Everything the left leg of the exoskeleton stands on hangs from this part: it joins the foot to a bracket outside the heel.

Datum: foot's centre line and ankle axis. The foot's upper parts reach 228 mm ahead, 72 behind and about 58 to each side. The bracket's flat foot rests on top, from 49 to 94 mm outboard and 40 mm ahead to 40 behind. Four M5 bolts hold it, 84 outboard, at 12 and 30 ahead and behind. Film sensors, 30 mm across, need flat support on the centre line, 165 ahead and 28 behind. The shoe binding needs four M3 threads, 25 to each side, 72 and 112 ahead. A rubber tread is glued below.

Worst load: 1000 N on the toe sensor. Wet floors are possible. Keep it light; it swings with every step. Yearly need: 100.

The toe load acts 125 mm ahead of the bracket's front edge, which makes 125 N m. I check the thickness as if only the bracket's 45 mm width carried it: 125,000 / (45 × 6.35² / 6) = 413 MPa. That stays under the roughly 500 MPa yield of 7075-T6. But the toe is loaded at every step, and for long life this alloy bears only about 250 MPa, from zero and back. On this sum the plate would crack in time, and 8.2 mm would be needed. Twist and the plate beside the bracket are left out, so the 6.35 mm must be load-tested, with 1000 N put on and off the toe for as many steps as the plate is to serve. If it cracks, it must be made thicker before anyone walks on it.

It is flat, so it is laser-cut; the M3 holes are then drilled and tapped in a jig. The outline is the foot's, with a tab on the outer side under the bracket. The tab runs into the forefoot on a slant with rounded corners, since the load passes there.

Three windows take out weight: one ahead of the toe sensor, one along the inner edge of the heel and one in the middle. All of them miss the sensors, which keep solid metal beneath. Tumbling rounds the edges, and anodising protects against wet floors.

The part in CadQuery (millimetres):

```python
"""Left sole plate. x = 0 lies 78 outboard of the foot's centre line, y = 0 under the ankle axis and z = 0 at the underside; +x points outboard, -y ahead."""

import math
import cadquery as cq

CLEAR = {3: 3.4, 4: 4.5, 5: 5.5, 6: 6.6, 8: 9}
SOLE_T = 6.35
FOOT_X, TAB_X = -78, 18
FOOT_FRONT = [(-18, -165, 90), (-42, -228, 38), (-122, -228, 42), (-138, -160, 90), (-122, -60, 150), (-124, 72, 42)]
SOLE = [(TAB_X, 42, 8), (TAB_X, -62, 10), (-27, -105, 20), *FOOT_FRONT, (-40, 72, 22), (-31, 42, 5)]
SOLE_BOLTS = [(6, -30), (6, 30), (6, 12), (6, -12)]
SOLE_WINDOWS = [[(-40, -188, 8), (-55, -216, 12), (-107, -216, 14), (-120, -188, 8)], [(-96, -40, 6), (-112, -40, 6), (-113, 45, 6), (-99, 45, 6)],
                [(-44, -22, 8), (-86, -32, 8), (-86, 6, 8), (-44, 6, 8)]]  # between the tread below and a rubber mat on top
BINDING_Y = -92
BINDING_SCREWS = [(FOOT_X + x, BINDING_Y + y) for x in (-25, 25) for y in (-20, 20)]


def sketch(corners):
    """An outline with rounded corners."""
    spots = [cq.Vector(x, y, 0) for x, y, _ in corners]
    outline = cq.Workplane("XY")
    for k, (here, (_, _, r)) in enumerate(zip(spots, corners)):
        back = (spots[k - 1] - here).normalized()
        on = (spots[(k + 1) % len(spots)] - here).normalized()
        half = back.getAngle(on) / 2
        start = here + back * (r / math.tan(half))
        middle = here + (back + on).normalized() * (r / math.sin(half) - r)
        end = here + on * (r / math.tan(half))
        outline = outline.lineTo(start.x, start.y) if k else outline.moveTo(start.x, start.y)
        outline = outline.threePointArc((middle.x, middle.y), (end.x, end.y))
    return outline.close()


def make_left_sole_plate():
    plate = (
        sketch(SOLE).extrude(SOLE_T)
        .cut(cq.Workplane("XY").pushPoints(SOLE_BOLTS).circle(CLEAR[5] / 2).extrude(SOLE_T))
        .cut(cq.Workplane("XY").pushPoints(BINDING_SCREWS).circle(3 / 2).extrude(SOLE_T))
    )
    for window in SOLE_WINDOWS:
        plate = plate.cut(sketch(window).extrude(SOLE_T))
    return plate


result = make_left_sole_plate()
```
